A magnet head rides on two vertical stems, so that it can give by 10 mm when it lands on a plate. Each stem needs a guide in the head's aluminium block.

- Stem: hardened steel, 6 mm diameter, 30 mm long.
- Block: an 8 mm bore through the last 9.05 mm below its top face. The two bores are 28 mm apart.
- A 9 mm washer on the stem's end must come to rest 4.6 mm above the block's top face. That sets the head's lowest position.
- Side load: up to 50 N, acting 55 mm below the guide's middle.
- The head lands more than 28 times a minute (twice in each cycle of 4.2 s) over two shifts, in oil mist and steel dust.
- Two guides a head, three heads a machine, 60 machines a year: 360.

Hardened steel would wear plain aluminium, so each stem runs in a phosphor bronze bush, turned from bar in one piece.

The body is 8.05 mm in diameter for a press fit in the 8 mm bore. Pressing closes the bush's own bore by about 0.04 mm, but only in the body. So the bore is turned to 5.9 mm and reamed to 6.03 mm right through after pressing; the reamer takes 0.13 mm out of the flange and about 0.17 mm out of the body. The body is 8.85 mm long, 0.2 mm less than the bore it fills, so it does not protrude into the pocket below.

An 11 mm flange, 4.6 mm thick, stands on the block. It gives the washer its stop at the right height and lengthens the guide to 13.45 mm. That length matters: 50 N × 55 mm over an effective 9 mm puts about 0.3 kN on each end. It is also why the bore is reamed. Turned to 6.07 mm and left to close, it would stay at 6.07 mm in the flange, which is not pressed, and the stem, tilting in the 6.03 mm below, would not touch it there. Only 8.85 mm would guide, an effective 5.9 mm, with about 0.47 kN on each end. Small chamfers lead the bush and stem in.

CAD program (build123d, mm):

```python
"""Head bush. The origin is on the block's top face, and z points down into the bore."""

from build123d import *

P6 = 6.35
P25 = 25.4
PRESS = 0.05
REAMING = 0.13  # the bore is turned this much under size, and reamed right through once the bush is pressed in
DOWEL_SLIP = 6.03
HEAD_GIVE = 10
STEM_L = 30
HEAD_BUSH_D = 8
HEAD_POCKET = P6 + HEAD_GIVE


def outline(points, r=0):
    with BuildSketch() as sketch:
        Polygon(*points, align=None)
        if r:
            fillet(sketch.vertices(), r)
    return sketch.sketch


def turned(profile, place=Location(), mode=Mode.ADD):
    """Revolves a half section, given as radius and height, about the z of the place."""
    revolve(place * (Plane.XZ * outline(profile)), Axis.Z.located(place), mode=mode)


r, big, deep, flange = (DOWEL_SLIP - REAMING) / 2, (HEAD_BUSH_D + PRESS) / 2, P25 - HEAD_POCKET - 0.2, STEM_L - P25
with BuildPart() as part:
    turned([(r, -flange), (5.5, -flange), (5.5, 0), (big, 0), (big, deep - 0.3), (big - 0.3, deep), (r + 0.3, deep), (r, deep - 0.3)])

result = part.part
```
